On each side of a cross trainer a fixed steel axle, 50 mm in diameter, comes out of the plastic housing through a 54 mm hole. Measured from the machine's centre plane, the housing's surface is at about 74 mm there, falling to about 69 mm toward its rear edge, and the 50 mm part of the axle ends at 95 mm. At 96 mm begins a hub of 62 mm diameter, which rocks to and fro all the time. The bare axle and the hole should be hidden and kept free of dust and sweat. The part goes on over the axle's thinner end before the hub is fitted, must not rub on the hub, and should need no tools. Quantity: 4,000 a year.

A rubber ring that grips the axle needs no fastener and hides both axle and hole. I mould it in EPDM, which stands sweat.

The bore is 48.8 mm on a 50 mm axle, so it is stretched by 0.6 mm all round and stays where it is pushed. Only a neck 12 mm long grips, which keeps the push by hand moderate.

The ring is 72 mm in diameter and covers the 54 mm hole by 9 mm all round. It is 20 mm long without its lip. Set flush with the end of the axle's 50 mm part, it leaves 1 mm to the rocking hub, and its rim stands about 1 to 6 mm off the housing. That gap, widest at the rear, would let in dust and any sweat that runs down the housing, so a soft lip 0.8 mm thick closes it. The lip slopes inward from the skirt's inner edge to a 60 mm opening 4 mm beyond the rim. The 6 mm are at the ring's outer edge; further in, where the lip lands, the housing is only about 0.8 mm from the rim's plane at the front and 3.3 mm at the rear. So the housing presses the lip back by 3.2 mm at the front and still by 0.7 mm at the rear. The lip can lie on the housing, as neither of them moves, and it is thin enough to bend with less force than the neck grips with. To leave the mould it stretches from 60 to 67 mm over the core, about 12%, which the rubber stands.

The rest is a cup, open toward the housing, with a skirt and end wall of about 2.5 mm. That keeps the rubber even in thickness. The outer edge is rounded to 4 mm.

CAD program (OpenSCAD, mm):

```openscad
// Hub collar. Z = 0 is the open rim, 75 mm from the machine's centre plane; +Z points outward, to the hub.

$fn = 192;

AXLE_D = 50;
HUB_COLLAR = [72, 20];
BARB = 0.6;
// 0.8 mm thick, square to its slope; drawn free, before the housing presses it back
LIP_D = 60;
LIP_REACH = 4;
LIP_W = 1.06;

function unit(v) = v / norm(v);

// points of the arc of radius r that rounds corner p, on the way from a to b
function fillet(a, p, b, r) =
    let (
        u = unit(a - p),
        v = unit(b - p),
        half = acos(u * v) / 2,
        c = p + unit(u + v) * r / sin(half),
        from = p + u * r / tan(half) - c,
        to = p + v * r / tan(half) - c,
        start = atan2(from.y, from.x),
        sweep = (atan2(to.y, to.x) - start + 540) % 360 - 180,
        n = ceil($fn * abs(sweep) / 360)
    )
    [for (i = [0 : n]) c + r * [cos(start + sweep * i / n), sin(start + sweep * i / n)]];

module hub_collar() {
    r = HUB_COLLAR[0] / 2;
    h = HUB_COLLAR[1];
    bore = AXLE_D / 2 - BARB;

    rotate_extrude()
        polygon([
            [r, 0],
            // outer rim of the top
            each fillet([r, 0], [r - 1, h], [bore, h], 4),
            [bore, h],
            [bore + 0.12, h - 12],
            [bore + 2.2, h - 12],
            [bore + 2.5, h - 2.5],
            // outer corner of the groove's roof
            each fillet([bore + 2.5, h - 2.5], [r - 3.4, h - 2.5], [r - 2.5, 0], 1.5),
            [r - 2.5, 0],
            [LIP_D / 2, -LIP_REACH],
            [LIP_D / 2 + LIP_W, -LIP_REACH],
            [r - 2.5 + LIP_W, 0],
        ]);
}

hub_collar();
```
